- Fixed pivot for the rear end of the air cylinder that swings a blank picker's arms.
- It stands on the outer face of a 12 mm stainless strut, 40 mm wide with a round end, at the centre of that end.
- The cylinder's eye must run 30 mm clear of the strut, to line up with the crank at its other end.
- Eye with its spacer rings: 25 mm wide, rings 22 mm across, on a shoulder screw with an M12 thread.
- Force: 1,180 N one way and 990 N the other across the pivot, about five times a minute in two shifts.
- The whole rides on a moving carriage.
- 12 a year.

The strut's end is 40 mm across, the eye's rings 22 mm. A 30 mm round bar lies between: it seats the ring fully and leaves 5 mm all round for a weld.

Its length is the 30 mm of clearance asked for. The pull acts at the middle of the eye, so the lever to the weld is 30 + 12.5 = 42.5 mm and the moment 50 N m. Less the M12 hole, the bar's section modulus is about 2,580 mm³. That gives 19 N/mm², which is low for the bar. The weld decides, since the load reverses at every blank: the moment swings by 2,170 N x 42.5 mm = 92 N m. A plain 5 mm fillet would see a swing of about 29 N/mm² at its root, and a fillet's root lasts only below about 26. So the foot has a 5 mm bevel all round, which the weld fills, with the fillet laid over it. The throat then grows from 3.5 to 7 mm, and the swing at the root falls to about 20 N/mm².

A plain bar would give the shoulder screw nothing to hold it, so an M12 thread runs in on the axis from the free end. It is 24 mm deep, twice its diameter, so the screw can be pulled up hard. The tap's run-out and the point of the 10.3 mm core drill use up the last 6 mm, and the point just breaks through the foot; the strut closes it.

304 welds to the strut without a change of filler. The piece is sawn from bar, bevelled at its foot, drilled and tapped on its axis.

The model, in CadQuery:

```python
"""Picker anchor."""

import cadquery as cq

PITCH = 1.75
PLATE = 10
SHAFT = 30
BEVEL = 5  # the weld to the strut fills it, under its fillet

# for the shoulder screw
d, depth = 12, 24
core, floor = round(d - PITCH + 0.01, 1), depth + 2 * PITCH

# a tapped hole with its deeper core hole
tap = (
    cq.Workplane("XZ", origin=(0, 0, 3 * PLATE))
    .polyline([
        (0, 0),
        (d / 2, 0),
        (d / 2, -depth),
        (core / 2, -depth),
        (core / 2, -floor),
        (0, -floor - 0.3 * core),
    ])
    .close()
    .revolve(360, (0, 0), (0, 1))
)

result = (
    cq.Workplane("XY")
    .circle(SHAFT / 2)
    .extrude(3 * PLATE)
    .faces("<Z")
    .edges()
    .chamfer(BEVEL)
    .cut(tap)
)
```
